In a toy drill a knob turns a pinion, which moves the drill up and down. This piece carries the pinion's shaft and keeps it in the housing. The drill must also stay at whatever height it is left. Depths run inward from the housing's front face:

- housing: 11.6 mm bore, 2.9 mm deep, then 8.8 mm bore;
- pinion: teeth 8.4 mm across, front face 6.65 mm deep;
- shaft: acetal, 5.6 mm, with 14 lengthwise flutes 0.3 mm deep; the knob's back is 1.15 mm in front of the housing;
- to hold: 5 N on the drill at 3.15 mm radius, 16 N mm, either way, yet a finger must overcome it easily;
- hard turning pushes the shaft sideways with about 50 N;
- pressed in once; runs dry; 100,000 a year.

The fluted shaft invites a click stop, and moulding it into the bearing saves a separate spring. Acetal suits both jobs. Dry on an acetal shaft it wears faster than on another plastic, and may squeak; slow turning by hand allows that, but the clicks must be tested for wear. The piece is injection moulded in two plates.

Two pawls, 2.4 mm wide and 1 mm thick, run inward from the flange beside the 5.8 mm bore, in windows that free them. Their teeth rest in the flutes, and each crest bends them out by 0.35 mm. At 5.7 mm from the root each presses 2,700 × 2.4 × 1³ × 0.35 / (4 × 5.7³) = 3.1 N. On 45° flanks, two give 2 × 3.1 × 2.8 = 17 N mm before friction. That only just covers the 16 asked, and must be tested. Their strain is 1.6 %.

Six crush ribs, 0.25 mm oversize, grip the 11.6 mm bore. The 8.2 mm nose ends 6.5 mm deep, so the pinion has 0.15 mm of float and cannot come out. The flange, 15 mm across and 1 mm thick, sets the depth and leaves the knob the same 0.15 mm.

CAD program (CadQuery, mm):

```python
"""Bush. The pinion's bearing and keeper. Its two pawls rest in the shaft's flutes.
The shaft runs along y, the drill along z. The housing's front face lies at y = 10, and depths run from it toward -y."""

from math import radians, tan
import cadquery as cq

draft = 0.6
bite, rib_w = 0.25, 0.4  # crush ribs on pegs that are pressed in for good: oversize (more than two mouldings stray by), and width
gap = 0.2  # beside a moving piece, and on the diameter of a hinge pin
slit = 1.0
boss_y = 10
tip_r = 4.2
bush_flange_d, bush_flange_t = 15, 1
bush_d = 11.6
bush_start = 3.5
bush_seat = 2.9
shaft_d = 5.6
pawl_w = 2.4
pawl_t = 1
pawl_lift = 0.35
pawl_y = bush_start + 0.8


def lean(depth):
    """How far a drafted wall leans over that depth."""
    return depth * tan(radians(draft))


def across_y(at):
    """The workplane square to y, with (x, z) as its axes. It extrudes toward -y."""
    return cq.Workplane("XZ", origin=(0, at, 0))


def turn(points):
    """Revolves (radius, position) points about the y axis."""
    return cq.Workplane("ZY").polyline(points).close().revolve(360, (0, 0, 0), (0, 1, 0))


def ribbed_pin(d, start, end, ribs=4):
    """A peg that is pressed into a bore d once, and never turns. Its ribs bed in, and so take up the tolerance."""
    r = (d + bite) / 2
    pin = turn([(0, start), (r, start), (r, end + 0.3), (r - 0.3, end), (0, end)])
    # A core that is free in a bore d, with narrow ribs that reach beyond it.
    core = across_y(start).circle(d / 2 - 0.05).extrude(start - end)
    crush_ribs = across_y(start).polarArray(d / 2, 0, 360, ribs).rect(1, rib_w).extrude(start - end)
    return pin.intersect(core.union(crush_ribs))


end, seat, bore = boss_y + bush_flange_t, boss_y - bush_seat, (shaft_d + gap) / 2
length = boss_y - bush_start

pawls = turn([(bore, bush_start), (bore + pawl_t - lean(7), bush_start), (bore + pawl_t, boss_y), (bore, boss_y)])
pawls = pawls.intersect(across_y(boss_y).rect(18, pawl_w).extrude(length, taper=draft))

# a detent's ridge, with flanks of 45 degrees
ridge_h = bore - (shaft_d / 2 - pawl_lift)
ridge = (
    cq.Workplane("YZ", origin=(-bore, pawl_y, 0))
    .rect(1.6, 0.16 + 2 * ridge_h)
    .extrude(ridge_h, taper=45)
)
pawls = pawls.union(ridge).union(ridge.mirror("YZ"))

window = bore + pawl_t + 0.9
window_profile = cq.Sketch().rect(2 * window, pawl_w + 2 * slit).vertices().fillet(1.2)
spigot = (
    ribbed_pin(bush_d, boss_y, seat + gap, ribs=6)
    .union(across_y(seat + gap).circle(tip_r - gap / 2).extrude(seat + gap - bush_start, taper=1))
    .cut(across_y(boss_y).placeSketch(window_profile).extrude(length, taper=-draft))
)

bush = (
    across_y(end)
    .circle(bush_flange_d / 2)
    .extrude(bush_flange_t)
    .union(spigot)
    .cut(across_y(end).circle(bore).extrude(end - bush_start))
    .union(pawls)
)

result = bush
```
